We hold each chamber of a vacuum oven to its frame with four M8 x 35 screws, and this part gives each screw its thread. The frame member is a box tube with a 2 mm wall and 59.5 mm of clear height inside. It has a 16 mm hole in its top wall.

Take the tube's top face as datum. A steel sleeve stands there, 15.9 mm outside, 12 mm bore and 19.3 mm high, with a 4 mm washer on it under the screw's head. The fitter may shift the sleeve up to 2 mm off the screw's axis to align the chamber. Round the sleeve lies a flat laminate pad, 31.75 mm outside and 16.5 mm bore, which bears the chamber's weight. Nothing may stand above the datum.

The inside of the tube can't be reached once the frame is welded. We need 1,800 a year.

An M8 thread cut in the 2 mm wall would have only 1.6 turns, and no nut can be held inside a closed tube. So a threaded bush goes into the hole and is welded in from above.

It is turned from S235 bar, which welds readily to the frame. The 15.875 mm outside drops into the 16 mm hole. The screw reaches 35 - 4 - 19.3 = 11.7 mm below the tube's face, and a length of 14 mm gives all of that a thread.

The top edge has a 1 mm bevel. The weld fills it and is then dressed flush. A proud bead would tilt the sleeve, which stands on it, and lift the pad once that is shifted sideways.

The sleeve stands mostly on the bush and its filled weld. The screw's pull therefore closes there, and little of it has to cross into the thin wall.

The model, in OpenSCAD:

```openscad
// Bearer insert, from its lower end at z = 0; the tube's top face is z = 14.
// Tapped M8 for the chamber; the weld fills its bevel and is dressed flush with that face.

$fn = 96;

INSERT_D = 15.875;
INSERT_L = 14;
INSERT_BEVEL = 1;

d = INSERT_D;
bore = 8;
length = INSERT_L;
bevel = INSERT_BEVEL;

// Revolves a profile of (radius, z) about z.
module turned(profile) {
    rotate_extrude() polygon(profile);
}

turned([
    [bore / 2, 0],
    [d / 2, 0],
    [d / 2, length - bevel],
    [d / 2 - bevel, length],
    [bore / 2, length]
]);
```
